Product at 20 bar pushes on the lower of two lip seals and would force its soft back along the shaft. Design a support for it.

With the seal's back face as zero, the room above is 2.5 mm high, up to a spacer with a 17 mm bore. The shaft is 14 mm and turns at up to 80 rpm. The seal sits in a 24 mm bore, and its back has a 14.6 mm hole. The whole pressure load on the seal, 597 N, passes through this piece into the spacer. Barrier oil surrounds it, and product may reach it if the seal leaks. It must never touch the shaft. 300 a year.

A flat washer does this job. It is 316, since a leak would bring product to it, and is turned from bar.

The bore decides whether it works. At 14.3 mm it is tighter than the seal's own 14.6 mm hole, so little rubber can creep out, yet it clears the shaft by 0.15 mm all round. The outside is 23.9 mm in a 24 mm bore, so the washer can shift by only 0.05 mm and cannot reach the shaft.

It fills the 2.5 mm room. Inside the spacer's 17 mm bore it stands unsupported for 1.35 mm. Pressure on that rim is 2 × 66 mm² = 133 N, or 1 MPa of shear, so the thickness is ample. Both outer edges have 0.3 mm chamfers. The bore's edges stay sharp but free of burrs: on the seal, such a chamfer would open the bore to 14.9 mm, wider than the seal's hole, and rubber would creep into it. With both bore edges sharp the two faces are alike, so the washer can be fitted either way up.

The model, in build123d:

```python
"""Backing washer: its face at z = 0 lies on the seal, but it fits either way up."""

from math import dist
from build123d import *

edge = 0.3
seal_d = 24
backing_width = 2.5
backing_bore = 14.3  # its edges stay sharp, so that no rubber creeps in
spacer_play = 0.1


def outline(*points):
    """Half section of a turned piece as (radius, z), from corners (diameter, z) or (diameter, z, chamfer)."""
    plain, result = [(p[0] / 2, p[1]) for p in points], []
    for k, point in enumerate(points):
        here = plain[k]
        if len(point) == 2:
            result.append(here)
            continue
        for other in (plain[k - 1], plain[(k + 1) % len(plain)]):
            result.append(tuple(a + (b - a) * point[2] / dist(here, other) for a, b in zip(here, other)))
    return result


def half_section(points):
    with BuildSketch(Plane.XZ) as sketch:
        with BuildLine():
            Polyline(points, close=True)
        make_face()
    return sketch.sketch


backing_outline = outline((backing_bore, 0), (seal_d - spacer_play, 0, edge), (seal_d - spacer_play, backing_width, edge), (backing_bore, backing_width))

with BuildPart() as piece:
    revolve(half_section(backing_outline), Axis.Z)

result = piece.part
```
